In the latch of a drone's folding arm, this part is the strut between a hand lever and the arm: it pushes on the arm with up to 2.2 kN while the latch is shut. It turns on an 8.9 mm pin in the lever, in a slot about 12 mm wide. Taking the pin as datum, the arm's lug ends in a round nose of 4.95 mm radius and 10 mm width, centred 46 mm along and 3 mm toward the lever's back. The part must find this nose as the lever comes down, turn on it, and leave it again when the lever opens. An 8 mm coil spring in the lever presses on it 24 mm along and 5 mm toward the back, and its swing in the lever should stay near 16°. Behind the pin, on the side away from the nose, the inside of the lever's back lies 11 mm from the pin's middle. Pesticide and grit get in. 4,000 a year.

The strut carries pure thrust but must let go freely, so its far end is an open seat and not an eye. The seat has a 5 mm radius, 0.05 more than the nose, and wraps it from below its middle to its top. A 3.5 mm lip runs on from there. The spring lays the lip on the nose first, and it leads the seat home.

It is cut from 10 mm stainless 304 plate, as wide as the nose, which leaves about 1 mm a side in the slot. The laser leaves stock in the seat. The eye is then reamed to 9 mm and a mill finishes the seat, because those two faces carry the load.

A 9 mm notch holds the spring's end. Beside it the strut is still nearly 10 mm high, and 2.2 kN with its small offset gives under 50 MPa. A short tail behind the eye meets the lever and limits the swing.

The model, in build123d:

```python
"""Link. The origin is the arm's hinge pin: x runs out along the arm, y toward the lever's back, z along the pins.
The lever's pin, from which the brief measures, is at LINK_PIVOT, and the lug's nose lies from it toward -x."""

import math
from functools import cache
from build123d import *

LINK_PIVOT = (122, 52)
LUG_NOSE = (76, 55)
LINK_SEAT_R, LINK_HORN, LINK_LIP = 5, -35, 3.5  # the seat, its lower end in degrees about the nose, and the lip that leads it on
LINK_SPRING_U = 98
LINK_SPRING_V = 57
LINK_PIN_D = 9
LATCH_T = 10
SPRING_D = 8


def sin(degrees):
    return math.sin(math.radians(degrees))


def cos(degrees):
    return math.cos(math.radians(degrees))


def post(at, z0, z1, d0, d1=None):
    """A cylinder or cone along z."""
    plane = Plane((*at, z0))
    return Solid.make_cylinder(d0 / 2, z1 - z0, plane) if d1 in (None, d0) else Solid.make_cone(d0 / 2, d1 / 2, z1 - z0, plane)


def turn_point(point, degrees):
    return (point[0] * cos(degrees) - point[1] * sin(degrees), point[0] * sin(degrees) + point[1] * cos(degrees))


def on_nose(angle, r, along=0):
    """A point at r from the middle of the lug's nose, and along its tangent."""
    u, v = turn_point((r, along), angle)
    return (LUG_NOSE[0] + u, LUG_NOSE[1] + v)


def link_outline(stock=0):
    """A strut: its lip finds the lug's nose, its seat wraps it, a notch takes its spring, and its tail limits its swing. stock is left in the seat for the mill"""
    u, v = LINK_PIVOT
    r, notch = LINK_SEAT_R - stock, SPRING_D / 2 + 0.5
    horn, top, tip = on_nose(LINK_HORN, r), on_nose(90, r), on_nose(90, r, LINK_LIP)
    back = [(tip[0], 62.4), (78, 65), (LINK_SPRING_U - notch - 1, 63), (LINK_SPRING_U - notch, LINK_SPRING_V), (LINK_SPRING_U + notch, LINK_SPRING_V), (LINK_SPRING_U + notch + 1, 61)]
    with BuildSketch() as link:
        with BuildLine():
            RadiusArc(horn, top, -r)
            Polyline(top, tip, *back, (u, v + 7), (u + 12, v + 8), (u + 12, v + 3), (u + 5, v - 5))
            RadiusArc((u + 5, v - 5), (u, v - 7), 7)
            Polyline((u, v - 7), (86, 48), on_nose(LINK_HORN, 2 * LINK_SEAT_R), horn)
        make_face()
    return link.sketch


def latch_plate(outline, pivot, d):
    with BuildPart() as plate:
        extrude(outline, amount=LATCH_T / 2, both=True)
        add(post(pivot, -LATCH_T, LATCH_T, d), mode=Mode.SUBTRACT)
    return plate.part


@cache
def make_link():
    return latch_plate(link_outline(), LINK_PIVOT, LINK_PIN_D)


result = make_link()
```
